Removable wings slide onto a carbon tube that runs through the aircraft's body. A screw through each wing stops it from sliding off again, but a carbon wall can't hold a thread. This part gives the screw its thread inside the tube.

What it has to meet:
- tube 30 mm outside, 26 mm bore, open at both ends
- one M6 screw per wing, square to the tube's axis and crossing it, 100 mm in from the tube's end
- the screw's tip reaches 2.9 mm past the axis
- wings come off after each flying day, so the thread sees regular use
- bending of the wing goes through the tube, not through this part; it holds the wing's own weight, about 18 N, if the aircraft is stood on its side
- two per aircraft, 240 a year

A short solid cylinder does this. Aluminium 6061-T6 takes a durable M6 thread and adds little weight; it is turned from bar, then drilled and tapped across.

The diameter is 25.9 mm, which leaves 0.1 mm in the tube's bore for glue. The 24 mm length gives about 1,800 mm² of bonded surface, ample for 18 N and for the torque of a screw that is undone often.

The thread runs right through the diameter. With the tip 2.9 mm past the axis, the screw engages nearly 16 mm, more than twice its diameter, so regular use won't strip it. Being open at both sides, the thread can be tapped through, and the plug works either way up.

Chamfers of 0.5 mm at both ends help it into the tube without scraping off the glue.

The part in CadQuery (millimetres):

```python
"""Joiner plug."""

import cadquery as cq

JOINER_BORE = 26
JOINER_PLUG = (JOINER_BORE - 0.1, 24)


def make_joiner_plug():
    """Gives the carbon joiner a thread for the wing screw."""
    bore = cq.Workplane("YZ", origin=(-15, 0, 0)).circle(6 / 2).extrude(30)
    return (
        cq.Workplane("XY")
        .cylinder(JOINER_PLUG[1], JOINER_PLUG[0] / 2)
        .edges("%CIRCLE")
        .chamfer(0.5)
        .cut(bore)
    )


result = make_joiner_plug()
```
